- Job: on the voltage transformer truck of a 12 kV panel, join the middle phase's fuse to one primary terminal of each of two transformers.
- Datum: the axis of the fuse terminal's foot; x across, y to the rear, z up.
- Transformer terminals: brass, tapped M10 from above, at x ±30, y −72. Their top faces lie at z 0.
- Fuse terminal: brass foot, tapped M10 from below, at x 0, y 0. Its underside lies at z 3.
- Room: a resin column stands 16 mm behind the datum. The outer phases' bare conductors come in to x ±168 at y −72. Keep 125 mm of air to them.
- Current: the fuse ahead is rated 0.5 A. Impulse level 75 kV.
- Indoors, −5 to 40 °C, occasional dew.
- 600 a year.

The fuse's foot sits 3 mm above the transformers' terminals. A flat 3 mm sheet fills that step, so one piece joins all three points without a bend.

I laser cut it from copper sheet, which needs no tool at 600 a year. Copper doesn't rust in dew and suits the brass terminals, so it stays bare. Tumbling rounds the edges, where the electric field would otherwise concentrate.

Current doesn't set the section. Beside an Ø11 hole there remain (24 − 11) × 3 = 39 mm², which at 0.5 A carries 0.013 A/mm².

The bolts and the air set the width. Each arm is 24 mm wide with round ends, so an M10 head, 18.5 mm over its corners, bears fully. The arms' tips reach x = 30 + 12 = 42 mm, which leaves 168 − 42 = 126 mm to the next phase. An arm more than 26 mm wide would break the 125 mm limit. At the fuse, the 12 mm end radius clears the resin column by 4 mm.

The part in build123d (millimetres):

```python
"""Vee link."""

from math import acos, atan2, cos, degrees, dist, radians, sin
from build123d import *

POLE_PITCH = 210
VT_TERMINAL_X = 75
LINK_T = 3
LINK_W = 24
LINK_DX, LINK_DY = POLE_PITCH / 2 - VT_TERMINAL_X, 72
PX = (1, 0, 0)
PY = (0, 1, 0)
PZ = (0, 0, 1)
SIDES = (-1, 1)
ORIGIN = (0, 0, 0)
CUT = Mode.SUBTRACT
UP = (Align.CENTER, Align.CENTER, Align.MIN)


def polar(radius, angle, about=(0, 0)):
    return about[0] + radius * cos(radians(angle)), about[1] + radius * sin(radians(angle))


def bearing(a, b):
    """The direction from a to b, in degrees."""
    return degrees(atan2(b[1] - a[1], b[0] - a[0]))


def aim(at, way=PZ, x=None):
    """The place at a point whose z axis points the given way."""
    return Plane(at, x_dir=x or (PY if way[0] else PX), z_dir=way).location


def link(a, ra, b, rb):
    """Two circles and the tangents between them: a lever, or a slot."""
    way, flare = bearing(a, b), degrees(acos((ra - rb) / dist(a, b)))
    first = [polar(ra, way + turn, a) for turn in (flare, 180, -flare)]
    second = [polar(rb, way + turn, b) for turn in (-flare, 0, flare)]
    return Face(Wire([Edge.make_three_point_arc(*first), Edge.make_line(first[2], second[0]),
                      Edge.make_three_point_arc(*second), Edge.make_line(second[2], first[0])]))


def prism(axis, start, end, *faces, mode=Mode.ADD):
    """Extrudes sketches along an axis. They are drawn in (y, z) for X, (x, z) for Y and (x, y) for Z."""
    plane, way = {"X": (Plane.YZ, PX), "Y": (Plane.XZ, PY), "Z": (Plane.XY, PZ)}[axis]
    place = Location(Vector(way) * min(start, end)) * plane.location
    extrude([face.moved(place) for face in faces], abs(end - start), dir=way, mode=mode)


def boss(d, length, way, *points, mode=Mode.ADD):
    with Locations(*[aim(point, way) for point in points]):
        Cylinder(d / 2, length, align=UP, mode=mode)


def bore(d, depth, way, *points):
    boss(d, depth, way, *points, mode=CUT)


ends = [(s * LINK_DX, -LINK_DY) for s in SIDES]
with BuildPart() as strap:
    for end in ends:
        prism("Z", 0, LINK_T, link((0, 0), LINK_W / 2, end, LINK_W / 2))
    bore(11, LINK_T, PZ, ORIGIN, *[(*end, 0) for end in ends])

result = strap.part
```
